Inside a toy robot's head, a 28 mm loudspeaker faces backward in a round seat, and a 5 mm LED must face forward on the same axis; one part is to secure both. Two posts of 4.6 mm with 1.75 mm screw holes stand 17.2 mm to either side of that axis, and their ends are the datum: the speaker's metal rim, flat between radii 11.7 and 14 mm, lies 11.4 mm behind it, and the magnet comes up to 7.5 mm behind it. The LED's leads need the space in between. The speaker weighs under 6 g, so knocks are the only load, and 100,000 toys a year are planned.

The posts stand outside the speaker and the lamp is on its axis, so the part is a bridge from post to post. It is moulded in ABS, 1.5 mm thick and 6 mm wide, with two 2.4 mm holes for 2.2 mm screws.

Two feet reach back 11.1 mm and end 0.3 mm short of the speaker's rim. They stand 13 mm from the axis, in the middle of the flat part, so they touch neither the cone side nor the seat. They are 4.5 mm wide and 1.3 mm thick at the root, and taper for draft. Feet of the full 11.4 mm would only just touch the rim: with 0.1 mm of error in each of feet, seat and rim, the speaker could lie 0.3 mm loose and buzz. At 11.1 mm they never hold the bar off its posts, and each is bedded on the rim in a drop of silicone, which fills the gap of up to 0.6 mm. It is a neutral-curing silicone, since the kind that gives off acetic acid can corrode the metal rim. The head's rear half lies on its back until the drops have set, so that the speaker rests in its seat.

In the middle the bar widens to 8.6 mm and carries a collar 2 mm high with a 5.1 mm bore. The LED goes in from the speaker's side until its flange stops on the bar, and is glued. The collar keeps it pointing straight ahead. Between the lamp's flange and the magnet 6.5 mm stay free for the soldered leads.

CAD program (build123d, mm):

```python
"""Speaker clamp. A bridge over the speaker that also holds the eye lamp.
Origin: on their common axis, at the ends of the posts; z points forward. SPEAKER_Y and CLAMP_Y are measured backward from the joint of the head's halves."""

import math
from build123d import *

DRAFT, PIN_DRAFT = 0.7, 0.55
LEAD_IN = 0.3
SNUG = 0.1  # round what lies still in a seat
PILOT_DEPTH = 19  # at most, so that its core pin stays stiff
SMALL_CLEAR = 2.4
SPEAKER_Y = 19.5
CLAMP_X, CLAMP_Y, CLAMP_T = 17.2, 7, 1.5
LED_D = 5
BEDDING = 0.3  # of silicone, between each foot and the speaker's rim


def tan(degrees):
    return math.tan(math.radians(degrees))


TOP = Plane.XY


def box(u0, u1, v0, v1, radius=0):
    return [(u0, v0, radius), (u1, v0, radius), (u1, v1, radius), (u0, v1, radius)]


def around(at, width, height, radius=0):
    return box(at[0] - width / 2, at[0] + width / 2, at[1] - height / 2, at[1] + height / 2, radius)


def contour(outline, grow=0.0):
    """The closed wire through an outline's corners, rounded where they give a radius, and moved outward by grow."""
    points = [Vector(p[0], p[1]) for p in outline]
    way = math.copysign(1, sum(a.cross(b).Z for a, b in zip(points, points[1:] + points[:1])))
    corners = []
    for k, p in enumerate(points):
        before, after = p - points[k - 1], points[(k + 1) % len(points)] - p
        a, b = before.normalized(), after.normalized()
        turn = math.atan2(a.cross(b).Z, a.dot(b))
        corner = p + (a + b).cross(Vector(0, 0, way)) * (grow / (1 + a.dot(b)))
        radius, lead = outline[k][2] if len(outline[k]) > 2 else 0, abs(math.tan(turn / 2))
        if radius:
            radius = max(min(radius, 0.45 * min(before.length, after.length) / lead) + grow * way * math.copysign(1, turn), 0.1)
            corners.append((corner - a * radius * lead, corner + (b - a).normalized() * radius * (1 / math.cos(turn / 2) - 1), corner + b * radius * lead))
        else:
            corners.append((corner,))
    edges = []
    for corner, following in zip(corners, corners[1:] + corners[:1]):
        if len(corner) > 1:
            edges.append(Edge.make_three_point_arc(*corner))
        edges.append(Edge.make_line(corner[-1], following[0]))
    return Wire(edges)


def pad(plane, outline, start, end, draft=DRAFT, true=None, grow=0.0):
    """An outline extruded between two heights over a plane. It narrows toward end by its draft, and has its true size at start, or at the height true."""
    true, way = start if true is None else true, math.copysign(1, end - start)
    first, last = (plane.offset(h) * contour(outline, grow - tan(draft) * (h - true) * way) for h in (start, end))
    return Solid.make_loft([first, last], ruled=True) if draft else Solid.extrude(Face(first), plane.z_dir * (end - start))


def turned(profile, plane=TOP):
    """A profile (along, radius) revolved about a plane's normal."""
    sketch = Plane(plane.origin, x_dir=plane.z_dir, z_dir=plane.z_dir.cross(plane.x_dir))
    return Solid.revolve(Face(sketch * contour(profile)), 360, Axis(plane.origin, plane.z_dir))


def standing(plane, at, start, end):
    return Plane(plane.from_local_coords((*at, start)), x_dir=plane.x_dir * 0.6 + plane.y_dir * 0.8, z_dir=plane.z_dir * math.copysign(1, end - start))


def post(plane, at, diameter, tip, root, bore=0.0, draft=DRAFT):
    """A round boss that widens from its tip to its root. A bore in it has a lead-in, and its true size 3 further in."""
    length, outer = abs(root - tip), diameter / 2
    inside = [(length, 0), (0, 0)]
    if bore:
        depth = min(length - 0.2, PILOT_DEPTH)
        inside = [(length, 0), (depth, 0), *((z, bore / 2 + (3 - z) * tan(PIN_DRAFT)) for z in (depth, LEAD_IN)), (0, bore / 2 + LEAD_IN)]
    return turned([(0, outer), (length, outer + length * tan(draft)), *inside], standing(plane, at, tip, root))


def hole(plane, at, diameter, mouth, floor, lead=LEAD_IN, draft=0.0):
    """What a core pin leaves: a hole with a lead-in at its mouth, and its true size at its floor."""
    depth, radius = abs(floor - mouth), diameter / 2
    wide = radius + depth * tan(draft)
    entry = [(-0.2, wide + lead + 0.2), (lead, wide)] if lead else [(-0.2, wide)]
    return turned([(-0.2, 0), *entry, (depth, radius), (depth, 0)], standing(plane, at, mouth, floor))


foot = SPEAKER_Y - 1.1 - CLAMP_Y - BEDDING
with BuildPart() as clamp:
    with BuildSketch():
        SlotCenterToCenter(2 * CLAMP_X, 6)
        Circle(LED_D / 2 + 1.8)
    extrude(amount=CLAMP_T)
    add(post(TOP, (0, 0), LED_D + 2.4, 3.5, 0.5))
    add([pad(TOP, around((x, 0), 1.3, 4.5), 0.5, -foot) for x in (-13, 13)])
    add(hole(TOP, (0, 0), LED_D + SNUG, 0, 5), mode=Mode.SUBTRACT)
    with Locations((-CLAMP_X, 0), (CLAMP_X, 0)):
        Hole(SMALL_CLEAR / 2)

result = clamp.part
```
